Floor of a fogging robot's body. Plan positions are from the robot's centre, y to the rear.

- Stands on four posts at (±172, ±90), with uprights above them, joined by M8 studs through it.
- Carries a tank with 16 kg of liquid on cradles at y -135, -25 and 85. Its hold-down bands pull at (±176, -135) and (±176, 45).
- Carries a pump with M4 feet at (60 ±13, 192 ±25).
- A 2 mm PVC drip tray is glued on top, under the cradles and the pump. The pump's screws and the passages go through both.
- Passages: a 32 duct at (-100, 184), a 20 spout at (141, 103), a grommet for a 12 hose at (-34, 212).
- Two people lift the whole robot, 55 kg empty and 71 kg with a full tank, by bars under its sides, at x ±214. The rear two screws of each bar also hold a bracket for the body's shell.
- The body's shell leaves an oval of 467 x 498, which is 443 wide at y ±99.
- Leaked chlorine or peroxide solution may lie on it.
- 500 a year.

Lifting is the hardest case. With the tank empty, each side takes 270 N at x 214, 42 mm outside the posts: 11.3 N m. Counting only the 180 mm between two posts, a 3.04 mm sheet sees 41 MPa, far below the yield of 304 stainless. The liquid adds 78.5 N a side. Even if all of it hung at the deck's middle, it would add 78.5 N x 214 mm = 16.8 N m there: 28.1 N m in all, or 101 MPa on the same 180 mm, about half the yield of 210 MPa. With the robot on its wheels, the tank's weight is spread over the span between the posts and asks less.

So a flat sheet is enough, with no bends or ribs, and laser cutting makes outline and holes in one go. Stainless needs no coating that a leak could creep under at the cut edges. But chlorine solution that is left on 304 pits it, first in the crevices under posts and bars, which can't be rinsed out while these are bolted on. So a deck of 304 misses the need that leaks may lie on it. The sheet must be of 316, which is as strong and resists pitting better. Even 316 can pit in time: a sample with a post bolted on, wetted with the strongest chlorine solution, must still show how long it lasts, and whatever misses the drip tray must be rinsed off and dried soon.

The oval is 458 x 488 mm, about 5 mm inside the shell at the front, the rear and the middle of the sides. The gap is smallest near (±220, ±99), where the shell curves in sooner: 1.7 mm. Bands and pump screw into self-clinching nuts, because their undersides can't be reached once the body stands on its base. The nuts must be of hardened stainless steel, as softer ones don't clinch into 304 or 316. The duct and spout holes are only 0.3 mm larger than their tubes, for gluing. The lifting bars hang from four M4 screws each, through 4.5 mm holes.

CAD program (CadQuery, mm):

```python
"""Upper deck."""

import math
import cadquery as cq

FLANK_R, CORNER_R = 550, 190
BODY = (237, 252)
WALL = 3  # all covers
HEM_Z = 224
WAIST = (14.5, 672, 600)
BLOCK = (26, 52, 20)
BLOCK_RISE = 22
BLOCK_SCREW_IN = 19
DECK_T = 3.04
CLEAR = {3: 3.4, 4: 4.5, 5: 5.5, 6: 6.6, 8: 9}  # clearance holes, ISO 273 medium
CLINCH = {3: 4.2, 4: 5.4, 5: 6.4, 6: 8.7}  # holes for self-clinching nuts and standoffs
FRAME_Z = 175
POSTS = [(x, y) for x in (-172, 172) for y in (-90, 90)]
POST_L = 55
DUCT = (-100, 184)
DUCT_D = 32
UPPER_Z = FRAME_Z + POST_L
UPPER_TOP = UPPER_Z + DECK_T
UPPER_IN = 8
DECK_GROMMET = (20, 15, 25, 3)
ANGLE_SCREWS = (15, 28)
SPILL = (141, 103)
SPOUT_D = 20
BAND_Y = (-135, 45)
BAND_SCREW_X = 176
DRAIN_X = -34
PUMP = (60, 192)
PUMP_HOLES = (26, 50)
DRAIN_HOLE = (DRAIN_X, 212)
SIDES = (-1, 1)


def grid(size, centre=(0, 0)):
    return [(centre[0] + i * size[0] / 2, centre[1] + k * size[1] / 2) for i in SIDES for k in SIDES]


def oval_centres(size):
    """Centres of the side flank, the corner and the end flank in the oval's +x, +y quarter."""
    side, end = cq.Vector(size[0] - FLANK_R, 0), cq.Vector(0, size[1] - FLANK_R)
    way = (side - end).normalized()
    rise = math.sqrt((FLANK_R - CORNER_R) ** 2 - (side - end).Length ** 2 / 4)
    return side, (side + end) * 0.5 + cq.Vector(way.y, -way.x) * rise, end


def oval(size, inset=0):
    side, corner, end = oval_centres(size)
    p, q = (c + (corner - c).normalized() * (FLANK_R - inset) for c in (side, end))
    points = [(p.x, -p.y), (p.x, p.y), (q.x, q.y), (-q.x, q.y), (-p.x, p.y), (-p.x, -p.y), (-q.x, -q.y), (q.x, -q.y)]
    line = cq.Workplane("XY").moveTo(*points[0])
    for k in range(8):
        line = line.radiusArc(points[(k + 1) % 8], inset - (CORNER_R if k % 2 else FLANK_R))
    return line.close()


BODY_LEAN = math.atan(WAIST[0] / (WAIST[1] - HEM_Z))

# the shell blocks sit on the inside of the shells' seam
BLOCK_X = BODY[0] - (UPPER_TOP + BLOCK_RISE - HEM_Z) * math.tan(BODY_LEAN) - WALL
GRIP_X = BLOCK_X - BLOCK_SCREW_IN * math.cos(BODY_LEAN)
GRIPS = [(side * GRIP_X, 0) for side in SIDES]
GRIP_HOLES = [(0, s * (BLOCK[1] / 2 + y)) for s in SIDES for y in ANGLE_SCREWS]  # the rear two screws hold a shell bracket too
BAND_SCREWS = [(s * BAND_SCREW_X, y) for y in BAND_Y for s in SIDES]
PUMP_SCREWS = grid(PUMP_HOLES, PUMP)
WET_HOLES = [([DUCT], DUCT_D + 0.3), ([SPILL], SPOUT_D + 0.3), ([DRAIN_HOLE], DECK_GROMMET[0])]  # through the drip tray and the upper deck

deck = oval(BODY, UPPER_IN).extrude(DECK_T)
for points, d in [
    (POSTS, CLEAR[8]),
    *WET_HOLES,
    (BAND_SCREWS, CLINCH[5]),
    (PUMP_SCREWS, CLINCH[4]),
    ([(x, y) for x, _ in GRIPS for _, y in GRIP_HOLES], CLEAR[4]),
]:
    deck = deck.faces(">Z").workplane(origin=(0, 0, 0)).pushPoints(points).hole(d)

result = deck
```
